- Carries battery plus along the underside of a motor controller's power board to three half bridges.
- Current: 15 A steady, 50 A at full throttle, 80 A peak.
- Datum: board underside, x along the board, y from its middle line.
- Supply arrives through vias at x = 30 to 36, y = 6.
- The upper transistors take it along x = 16.4, at y = -12, 0 and 12.
- Keep clear of: motor-lead holes of 2.4 mm at x = 24, y = -12, 0 and 12; a thermal pad that ends at x = 14.2; screw heads of 3.8 mm at (17.5, ±17.2); the metal housing 2.9 mm below the board, which rises to 2.3 mm below it under the thermal pad.
- Sealed room, warm, vibrating. Made 20,000 times a year.

The shape follows the current: a rail across the board at the transistors, and one arm to the supply. Both are 3.6 mm wide and 1 mm thick. From the rail to the arm's end is 18 mm, or 0.086 milliohm, which makes 0.2 W at 50 A.

The arm runs at y = 6, midway between two motor-lead holes, with 3 mm to each. The rail is 28 mm long, which reaches 2 mm past the middle of the outer transistors and stops 1.3 mm short of the screw heads. Its edge stays 0.4 mm off the thermal pad. At 1 mm thick the bar keeps 1.9 mm from the housing's floor and 1.4 mm from the edge of the raised land under the thermal pad.

It is blanked from copper strip in one stroke, deburred by tumbling and tinned, so that it solders along its whole length. That long joint also holds it against vibration. Corners are rounded to 0.5 mm.

CAD program (CadQuery, mm):

```python
"""Plus bus bar. Under the board, from the plus lead to a rail along the drains of the upper MOSFETs.
z = 0 is the face toward the housing; the board's underside is at z = 1."""

import cadquery as cq

SUPPLY_X = 33
SUPPLY_L = 6.4
BAR_Y, BAR_W, BAR_T, BAR_CORNER, BAR_END_X = 6, 3.6, 1, 0.5, SUPPLY_X + SUPPLY_L / 2
RAIL_X = 14.6
RAIL_L = 28
PLUS_STRIPS = [(RAIL_X, RAIL_X + BAR_W, 0, RAIL_L), (RAIL_X, BAR_END_X, BAR_Y, BAR_W)]


def bar(strips):
    """A bus bar."""
    body = cq.Workplane("XY")
    for start, end, y, width in strips:
        strip = (
            cq.Workplane("XY")
            .center((start + end) / 2, y)
            .rect(end - start, width)
            .extrude(BAR_T)
        )
        body = body.union(strip)
    return body.edges("|Z").fillet(BAR_CORNER)


result = bar(PLUS_STRIPS)
```
